- Locks a plug-in leg coupling on an exoskeleton, and is pulled out by hand to free it. Depths are from the outer face of the socket's side plate.
- Side plate: 4.5 mm thick, with a 10 mm hole.
- Tongue behind it: a round seat of 10.1 mm, from 4.55 to 8.5 mm deep. Its leading edge has a 45° ramp 4 mm high, which must push the latch out on plugging in.
- From behind, a 6 mm rod with an M4 end runs through the tongue, in a 6.5 mm slot that is open at the leading edge, and pulls the latch home with 6 N. The stroke is 4 mm.
- A webbing pull tab, 1.5 mm thick and 19 wide, goes on the outside under an M4 × 6 screw.
- Cover: opening 26.8 × 20.8 mm, outer face 6.5 mm above the datum.
- The leg pulls on the latch with up to 450 N.
- Must be easy to spot. 80 a year.

I make head and bolt in one piece, milled from 7075 bar, so that no joint between the two can work loose. It is anodised orange to be found at once.

The boss is 9.9 mm across and 8 long. At rest it stands 3.45 mm deep in the tongue's seat. Lifted by 4 mm, its end clears the tongue by 0.55. The ramp begins just deeper than the boss's end, so plugging in lifts the latch by itself. At 450 N the boss, with its threaded hole, is sheared by 450 / 64 = 7 MPa.

The head, 26 × 20 mm, has 0.4 mm play in the cover's opening, which keeps it from turning. It is 8.5 mm thick and stands 2 mm out of the cover. A recess of 1.9 mm, open at one end, takes the tab and leads it out flat.

One M4 thread runs right through: the rod screws in from behind, the tab's screw from the front.

The part in CadQuery (millimetres):

```python
"""Latch grip. The orange latch: its boss drops into the seat in the coupling's tongue.

The side plate's outer face is at Z = 18.5 (TONGUE_TOP), +Z looks outward, and the boss's axis is at Y = -93."""

import cadquery as cq

TONGUE_TOP = 18.5
LATCH_Y = -93
LATCH_D = 10
LATCH_IN = 10.5
GRIP_W = 26
GRIP_H = 20
GRIP_TOP = 27
TAB_Z = 25.1

r = LATCH_D / 2 - 0.05

grip = (
    cq.Workplane("XY", origin=(0, LATCH_Y, TONGUE_TOP))
    .rect(GRIP_W, GRIP_H)
    .extrude(GRIP_TOP - TONGUE_TOP)
    .edges("|Z")
    .fillet(2.5)
)
pocket = (
    cq.Workplane("XY", origin=(0, LATCH_Y - 4, TAB_Z))
    .rect(GRIP_W - 6, GRIP_H + 2)
    .extrude(GRIP_TOP - TAB_Z)
    .edges("|Z")
    .fillet(2.2)
)
boss = (
    cq.Workplane("XY", origin=(0, LATCH_Y, LATCH_IN))
    .circle(r)
    .extrude(TONGUE_TOP - LATCH_IN)
    .faces("<Z")
    .chamfer(0.4)
)
bore = (
    cq.Workplane("XY", origin=(0, LATCH_Y, LATCH_IN))
    .circle(4 / 2)
    .extrude(TAB_Z - LATCH_IN)
)

result = grip.cut(pocket).union(boss).cut(bore)
```
